The spray lance of a small drone tilts about a cross axis, and its root has to turn with it while water flows through at 5 bar. On the right, 10 mm from the middle, lies a servo's disc with a 6 mm pilot, 2 mm high, and two M3 threads on a 14 mm circle, above and below the axis; on the left, also at 10 mm, lies a bearing journal's flange with the same pilot and two 3.2 mm holes in line. A hose fitting screws in behind and the lance's fitting in front, both with G1/4 studs 7 mm long and hexagons of 17 mm. The servo can stall at 3.2 N m. Forty are needed each year.

It must be a pressure fitting and a hinge at once, which asks for strong threads and two parallel faces: a block milled from aluminium bar and anodised.

It is 20 mm wide between disc and flange and 22 mm high, so each hexagon seats fully on an end face and 3.4 mm of wall is left beside the G1/4 thread. The ports are tapped 11 mm deep for the 7 mm studs and joined by a 5 mm bore.

Two long screws go through flange and block into the servo's disc, in 3.2 mm holes 7 mm above and below the axis. They pass the water bore with 2.9 mm of metal between. At stall they carry 3.2 / 0.014 = 230 N each. Recesses 2.5 mm deep take the pilots, so both sides turn about one line. The rear port's drill stops 5.4 mm short of the screws, which sets the rear end at 20 mm; the front end is at 31 mm.

CAD program (build123d, mm):

```python
"""Lance carrier. It turns about x; the liquid runs through it along y."""

from build123d import *

M3_CLEAR = 3.2
G14_D = 13.157
G14_CORE = 11.8
G14_THREAD = 11
G14_DRILL = 13
BORE_D = 5
CARRIER_W, CARRIER_H, CARRIER_Y, CARRIER_EDGE = 20, 22, (-20, 31), 1
HORN_PCD = 14
PILOT_D = 6
PILOT_DEPTH = 2.5
SIDES = (1, -1)


def facing(point, way, across=None):
    """A place whose z axis points along way."""
    return Location(Plane(point, x_dir=across, z_dir=way))


HORN_BOLTS = [(0, side * HORN_PCD / 2) for side in SIDES]

with BuildPart() as piece:
    with Locations((0, sum(CARRIER_Y) / 2)):
        Box(CARRIER_W, CARRIER_Y[1] - CARRIER_Y[0], CARRIER_H)
    chamfer(piece.edges().filter_by(Axis.Y), CARRIER_EDGE)
    with Locations(Plane.XZ):
        Hole(BORE_D / 2)
    with Locations(*[facing((0, y, 0), (0, 1, 0)) for y in CARRIER_Y]):
        Hole(G14_D / 2, G14_THREAD)
        Hole(G14_CORE / 2, G14_DRILL)
    with Locations(*[Plane.YZ.offset(side * CARRIER_W / 2) for side in SIDES]):
        Hole(PILOT_D / 2, PILOT_DEPTH)
    with Locations(Plane.YZ), Locations(*HORN_BOLTS):
        Hole(M3_CLEAR / 2)

result = piece.part
```
